This plate closes the underside of a motor housing on a quadcopter's arm. Datum: the motor's axis, x outward along the arm.

- Seat: a flat rim 2 mm wide round a pear-shaped housing, 58 mm across, with a nose of 31.5 mm radius. At x = -41 the arm's collar stands across the inboard end.
- Four M2.5 threads in the housing, on a 38 mm square about the datum.
- A speed controller inside gives off heat, and the propeller's wash passes outside.
- Some owners will hang a second motor below, with M3 holes on 16, 19 or 25 mm circles. It pushes upward with up to 15 N.
- Comes off with a hex key whenever the controller is changed.
- Damp grass and grit; 1,000 a year.

A flat plate on a flat rim needs only an outline and holes, so it is routed from 1.5 mm phenolic laminate.

The outline follows the housing's and stops 0.2 mm short of the collar, so the cover drops in freely. Four 2.8 mm holes clear the M2.5 screws.

For the second motor there is a 10 mm centre hole and four radial slots, 3.2 mm wide, that span the 16 to 25 mm circles. These slots lie on the diagonals, in line with the screws. The cooling vents are curved slots 4 mm wide, at 16 and 23 mm radius, and they lie on the four axes between. That leaves an unbroken strip from each motor screw to a cover screw.

The second motor's thrust pushes the plate up against its rim, so the small screws do not carry it. Whether 1.5 mm is stiff enough against vibration has to be tested with a motor running.

The part in FreeCAD (millimetres):

```python
"""Pod cover."""

import math
import FreeCAD as App
import Part
from FreeCAD import Vector

M3_CLEAR = 3.2
M25_CLEAR = 2.8
SHEET = 1.5
POD_WIDTH = 58
POD_NOSE_R, POD_FLANK_R, POD_CHEEK_R, POD_WAIST_R = 31.5, 40, 20, 35
NECK_WIDTH = 29
COLLAR_ROOT_X = -41
MOTOR_HOLE_D = 10
COVER_PITCH = 38
COVER_PLAY, COVER_SLOT_RADII = 0.2, (8, 12.5)  # lower motor's patterns of 16, 19 and 25 mm
COVER_VENT_RADII, COVER_VENT_WIDTH, COVER_VENT_SPAN = (16, 23), 4, 50

ORIGIN = Vector(0, 0, 0)
UP = Vector(0, 0, 1)


def polar(radius, angle):
    """The point at a radius and an angle in degrees."""
    a = math.radians(angle)
    return Vector(radius * math.cos(a), radius * math.sin(a), 0)


def short_arc(centre, radius, start, end):
    """The shorter arc about centre from start to end."""
    middle = centre + ((start + end) * 0.5 - centre).normalize() * radius
    return Part.Arc(start, middle, end).toShape()


def prism(edges):
    """A sheet-thick solid on a closed outline, its edges given in order."""
    return Part.Face(Part.Wire(edges)).extrude(UP * SHEET)


def motor_cross(hole_d, radii):
    """A centre hole with four radial M3 slots on the diagonals."""
    r = M3_CLEAR / 2
    near, far = radii
    slot = prism([
        Part.LineSegment(Vector(near, -r, 0), Vector(far, -r, 0)).toShape(),
        Part.Arc(Vector(far, -r, 0), Vector(far + r, 0, 0), Vector(far, r, 0)).toShape(),
        Part.LineSegment(Vector(far, r, 0), Vector(near, r, 0)).toShape(),
        Part.Arc(Vector(near, r, 0), Vector(near - r, 0, 0), Vector(near, -r, 0)).toShape(),
    ])
    slots = [slot.rotated(ORIGIN, UP, 45 + 90 * k) for k in range(4)]
    return [Part.makeCylinder(hole_d / 2, SHEET)] + slots


def vent(radius):
    """A round-ended slot along an arc, centred on +x."""
    r = COVER_VENT_WIDTH / 2
    a = COVER_VENT_SPAN / 2
    inner, outer = radius - r, radius + r
    return prism([
        Part.Arc(polar(outer, -a), polar(outer, 0), polar(outer, a)).toShape(),
        Part.Arc(polar(outer, a), polar(radius, a) + polar(r, a + 90), polar(inner, a)).toShape(),
        Part.Arc(polar(inner, a), polar(inner, 0), polar(inner, -a)).toShape(),
        Part.Arc(polar(inner, -a), polar(radius, -a) + polar(r, -a - 90), polar(outer, -a)).toShape(),
    ])


def pod_outline(start_x):
    """The pod's pear-shaped plan from start_x outward: a round nose, two flatter flanks and a waisted neck."""
    flank_y = POD_WIDTH / 2 - POD_FLANK_R

    # cheek centre: inside both the nose and the flank circle
    to_nose = POD_NOSE_R - POD_CHEEK_R
    to_flank = POD_FLANK_R - POD_CHEEK_R
    cheek_y = (to_nose**2 + flank_y**2 - to_flank**2) / (2 * flank_y)
    cheek_x = math.sqrt(to_nose**2 - cheek_y**2)

    # waist centre: outside the flank circle and the neck's side
    waist_y = NECK_WIDTH / 2 + POD_WAIST_R
    waist_x = -math.sqrt((POD_FLANK_R + POD_WAIST_R)**2 - (waist_y - flank_y)**2)
    start_y = waist_y - math.sqrt(POD_WAIST_R**2 - (start_x - waist_x)**2)

    halves, starts, nose_ends = [], [], []
    for side in (1, -1):
        flank = Vector(0, side * flank_y, 0)
        cheek = Vector(cheek_x, side * cheek_y, 0)
        waist = Vector(waist_x, side * waist_y, 0)
        start = Vector(start_x, side * start_y, 0)
        waist_end = flank + (waist - flank) * (POD_FLANK_R / (POD_FLANK_R + POD_WAIST_R))
        flank_end = flank + (cheek - flank) * (POD_FLANK_R / to_flank)
        cheek_end = cheek * (POD_NOSE_R / to_nose)
        halves.append([
            short_arc(waist, POD_WAIST_R, start, waist_end),
            short_arc(flank, POD_FLANK_R, waist_end, flank_end),
            short_arc(cheek, POD_CHEEK_R, flank_end, cheek_end),
        ])
        starts.append(start)
        nose_ends.append(cheek_end)
    nose = Part.Arc(nose_ends[0], Vector(POD_NOSE_R, 0, 0), nose_ends[1]).toShape()
    root = Part.LineSegment(starts[1], starts[0]).toShape()
    return halves[0] + [nose] + halves[1][::-1] + [root]


cover = prism(pod_outline(COLLAR_ROOT_X + COVER_PLAY))
cutters = motor_cross(MOTOR_HOLE_D, COVER_SLOT_RADII)
for radius in COVER_VENT_RADII:
    cutters += [vent(radius).rotated(ORIGIN, UP, 90 * k) for k in range(4)]
for x in (-COVER_PITCH / 2, COVER_PITCH / 2):
    for y in (-COVER_PITCH / 2, COVER_PITCH / 2):
        cutters.append(Part.makeCylinder(M25_CLEAR / 2, SHEET, Vector(x, y, 0)))

result = cover.cut(cutters)
Part.show(result)
```
